Positioning antennas on our rover screw onto a rod that slides in the top of a mast. Design the rod; four are used a year.

- Antennas and extension poles have a 5/8-11 UNC socket, 21 mm deep, and must seat on a flat face round it.
- The mast is a tube 19.4 mm inside. On its end sits a clamp that grips the rod over 12 mm and can be bored to suit it.
- The seat must be adjustable from 100 to 216 mm above the clamp, with at least 80 mm of rod still inside the mast.
- Heaviest case, used only at the lowest setting: a 1.1 kg antenna on a 132 mm extension at 3 g, which bends the rod with 10 N m at the clamp and 6 N m at the thread.

It works outdoors, and is slid by hand.

Adding up the reach gives the length: 216 mm above the clamp, 12 in it and 80 in the mast make 308. I take 320 mm below the seat, which leaves 92 mm inside the mast at full height.

Drawn 6061-T6 bar of 19.05 mm slides in the 19.4 mm tube as it comes, so only the ends are turned. Being solid, it sees just 10 N m / 679 mm³ = 15 MPa at the clamp. Anodising protects the sliding surface.

The stud is 18 mm long, 3 short of the socket's depth, so the antenna seats on the bar's shoulder and not on the stud's tip. Its first 4 mm are relieved to 12.5 mm, so the thread runs out before the shoulder. That neck is the weakest place: 6 N m / 192 mm³ is about 31 MPa. The lower end is chamfered to find its way into the mast.

CAD program (FreeCAD, mm):

```python
"""Antenna rod."""

import FreeCAD as App
import Part
from FreeCAD import Vector

Z = Vector(0, 0, 1)
ROD_D = 19.05
ROD_L = 320
STUD, STUD_RELIEF = (15.875, 18), (12.5, 4)  # 5/8-11 UNC survey thread


def turned(points):
    """Revolves corners (diameter, height) about an axis."""
    corners = [Vector(d / 2, 0, z) for d, z in points]
    profile = Part.Face(Part.makePolygon(corners + corners[:1]))
    return Part.makeSolid(profile.revolve(Vector(0, 0, 0), Z, 360).Shells[0])


def stud(d):
    """Corners of a 5/8-11 stud on a shoulder of diameter d at z = 0."""
    (thread, length), (neck, relief) = STUD, STUD_RELIEF
    return [(d, 0), (neck, 0), (neck, relief), (thread, relief), (thread, length - 1.5), (thread - 3, length), (0, length)]


result = turned([(0, -ROD_L), (ROD_D - 2, -ROD_L), (ROD_D, 1 - ROD_L), *stud(ROD_D)])
Part.show(result)
```
